Design the first shaft of a gearbox. It takes the motor's shaft directly and drives the first wheel. All positions are in mm from the motor face.

- Motor shaft: 24 diameter, 50 long, key 8 wide.
- Floating bearing: bore 35, at 13 to 27.
- Seal lip: 45 diameter, seal at 35 to 43.
- Locating bearing: bore 30, at 104 to 123, held on the shaft by a circlip.
- Driven wheel: 42 teeth, module 1.25, helix 22.8° left-hand, profile shift -0.2, centres 40, face 147.4 to 171.4. The ratio needs 17 teeth here.

It turns at 1,430 rpm in both directions, with up to 25 N m and 2.4 kN at the teeth. Oil lies on the wheel side of the seal. Quantity: 1,500 a year.

With 17 teeth the pinion's root is only about 20 mm across, so I cut it on the shaft and don't key it on. The teeth need a hard case, hence 20MnCr5, turned, hobbed, case hardened and ground on the seats and flanks.

The pinion is 26 mm over the teeth, so the 30 mm bearing slides on over it. Its face is 28 mm, 4 mm more than the wheel's. A 20 mm neck lets the hob run out. Bending there is 65 N m, or 83 MPa.

The motor bore is 24.03 mm and clear to 52 mm. Behind it a 32.6 mm chamber gives the keyway tool room to run out. The 35 mm bearing seat fixes the wall over the keyway, and only 1.4 mm is left at the keyway's corners, under the shoulder relief, and 0.7 mm at the chamfered end, ahead of the bearing.

The seal track is ground at 45 mm with a tapered lead-in for the lip.

CAD program (CadQuery, mm):

```python
"""Input shaft."""

from math import acos, atan, cos, degrees, pi, radians, sin, tan
import cadquery as cq

MOTOR_PLAY = 0.03  # bore F7, so that the motor's j6 shaft slides in
PRESSURE_ANGLE = 20
HOB_TIP = [(-1, 1), (-0.75, 0.25), (0, 0), (0.75, 0.25), (1, 1)]  # shape of the root: across the gap, up the fillet
FIRST_CENTRES = 40
FIRST_HELIX = degrees(acos(1.25 * (17 + 42) / 2 / FIRST_CENTRES))
FIRST_PINION = (1.25, 17, 0.2, FIRST_HELIX, 0.18 / 2)  # module, teeth, shift, helix, thinned: each tooth is thinned by half the backlash
MOTOR_BEARING_BORE, MOTOR_BEARING_WIDTH = 35, 14
INPUT_BEARING_BORE, INPUT_BEARING_WIDTH = 30, 19
INPUT_SEAL_BORE = 45
LIP_LEAD = (1.7, 3)  # lead-in of a seal track: across, along
CLIP_GROOVE_D, CLIP_SLOT = 28.6, 1.6  # DIN 471
KEY_WIDTH, KEY_IN_HUB = 8, 3.3
EDGE, RELIEF, RELIEF_R = 1, 0.3, 0.8  # chamfers, and DIN 509 E reliefs at the shoulders
CENTRE_DEPTH = 4.5  # 60 degree centre holes
K6 = 0.01
INPUT_NOSE, MOTOR_BORE, MOTOR_BORE_END = 6, 24 + MOTOR_PLAY, 52  # IEC 90 shaft, 24 x 50
MOTOR_BEARING_Z = 13
INPUT_BEARING_Z = 104
INPUT_CLIP_Z = INPUT_BEARING_Z + INPUT_BEARING_WIDTH
INPUT_BODY_D, TRACK_END, JOURNAL_END, CHIP_ROOM = 40, 50, 128, 6
RUN_OUT_D, RUN_OUT_Z, FIRST_PINION_FACE = 20, 137, (146, 174)  # the first pinion is cut on the shaft, behind a neck for the hob
CHIP_ROOM_D = round(MOTOR_BORE + 2 * KEY_IN_HUB + 2, 1)


def revolved(outline):
    """A solid about z from its half section: (r, z), or (r, z, radius) at a rounded corner."""
    points = [p[:2] for p in outline]
    section = cq.Sketch().polygon([*points, points[0]])
    for r, z, radius in [p for p in outline if len(p) == 3]:
        section = section.reset().vertices(cq.NearestToPointSelector((r, z, 0))).fillet(radius)
    return cq.Workplane("XZ").placeSketch(section.reset()).revolve(360, (0, 0, 0), (0, 1, 0))


def relief(r, z, way):
    """Outline of the relief in a ground seat of radius r, which runs from the shoulder at z up (1) or down (-1)."""
    foot = r - RELIEF
    return [(foot, z, RELIEF_R), (foot, z + way * 1.5), (r, z + way * (1.5 + 3 * RELIEF))][::way]


def polar(r, angle):
    return r * cos(angle), r * sin(angle)


def helical_teeth(gear, z0, z1, middle):
    """A toothed disc from z0 to z1; at z = middle a tooth points along +x."""
    m, teeth, shift, helix, thinned = gear
    r, normal = m * teeth / 2 / cos(radians(helix)), radians(PRESSURE_ANGLE)
    across = atan(tan(normal) / cos(radians(helix)))
    base, root, tip = r * cos(across), r - m * (1.25 - shift), round(2 * (r + m * (1 + shift)), 1) / 2
    foot, pitch, twist = max(base, root + 0.4 * m), 2 * pi / teeth, tan(radians(helix)) / r
    involute = lambda angle: tan(angle) - angle
    half = lambda at: (pi / 2 + 2 * shift * tan(normal) - thinned / m) / teeth + involute(across) - involute(acos(base / at))
    radii = [foot + (tip - foot) * (k / 4) ** 1.5 for k in range(5)]
    section = cq.Workplane("XY", origin=(0, 0, z0)).moveTo(*polar(foot, twist * (z0 - middle) - half(foot)))
    for k in range(teeth):
        turn = k * pitch + twist * (z0 - middle)
        rising, falling = ([polar(at, turn + side * half(at)) for at in radii] for side in (-1, 1))
        gap = [polar(root + up * (foot - root), turn + pitch / 2 + side * (pitch / 2 - half(foot))) for side, up in HOB_TIP]
        section = (
            section.spline(rising[1:], includeCurrent=True)
            .threePointArc(polar(tip, turn), falling[-1])
            .spline(falling[-2::-1], includeCurrent=True)
            .spline(gap[1:], includeCurrent=True)
        )
    return section.close().twistExtrude(z1 - z0, degrees(twist * (z1 - z0)))


motor_seat, track = (MOTOR_BEARING_BORE + K6) / 2, INPUT_SEAL_BORE / 2
body, input_seat = INPUT_BODY_D / 2, (INPUT_BEARING_BORE + K6) / 2
neck, core = RUN_OUT_D / 2, (RUN_OUT_D + 0.2) / 2
motor_shoulder = MOTOR_BEARING_Z + MOTOR_BEARING_WIDTH
shaft = revolved([
    (0, INPUT_NOSE),
    (motor_seat - EDGE, INPUT_NOSE),
    (motor_seat, INPUT_NOSE + EDGE),
    *relief(motor_seat, motor_shoulder, -1),
    (track - LIP_LEAD[0], motor_shoulder),
    (track, motor_shoulder + LIP_LEAD[1]),
    (track, TRACK_END - LIP_LEAD[1]),
    (track - LIP_LEAD[0], TRACK_END),
    (body, TRACK_END),
    (body, INPUT_BEARING_Z - EDGE),
    (body - EDGE, INPUT_BEARING_Z),
    *relief(input_seat, INPUT_BEARING_Z, 1),
    (input_seat, JOURNAL_END - EDGE),
    (input_seat - EDGE, JOURNAL_END),
    (neck, RUN_OUT_Z, 3),
    (neck, FIRST_PINION_FACE[0]),
    (core, FIRST_PINION_FACE[0]),
    (core, FIRST_PINION_FACE[1]),
    (0, FIRST_PINION_FACE[1]),
])
shaft = shaft.union(helical_teeth(FIRST_PINION, *FIRST_PINION_FACE, sum(FIRST_PINION_FACE) / 2))

# centre hole in the pinion's end
end = FIRST_PINION_FACE[1]
shaft = shaft.cut(revolved([(0, end - CENTRE_DEPTH), (CENTRE_DEPTH * tan(radians(30)), end), (0, end)]))

motor, room, room_end = MOTOR_BORE / 2, CHIP_ROOM_D / 2, MOTOR_BORE_END + CHIP_ROOM  # the keyway tool runs out here
shaft = shaft.cut(revolved([
    (0, INPUT_NOSE),
    (motor + EDGE, INPUT_NOSE),
    (motor, INPUT_NOSE + EDGE),
    (motor, MOTOR_BORE_END),
    (room, MOTOR_BORE_END),
    (room, room_end),
    (0, room_end),
]))
keyway = cq.Workplane("XY", origin=(0, 0, INPUT_NOSE)).box(
    motor + KEY_IN_HUB, KEY_WIDTH, MOTOR_BORE_END - INPUT_NOSE, centered=(False, True, False)
)
shaft = shaft.cut(keyway)

clip_groove = (
    cq.Workplane("XY", origin=(0, 0, INPUT_CLIP_Z))
    .circle(INPUT_BODY_D / 2)
    .circle(CLIP_GROOVE_D / 2)
    .extrude(CLIP_SLOT)
)
result = shaft.cut(clip_groove)
```
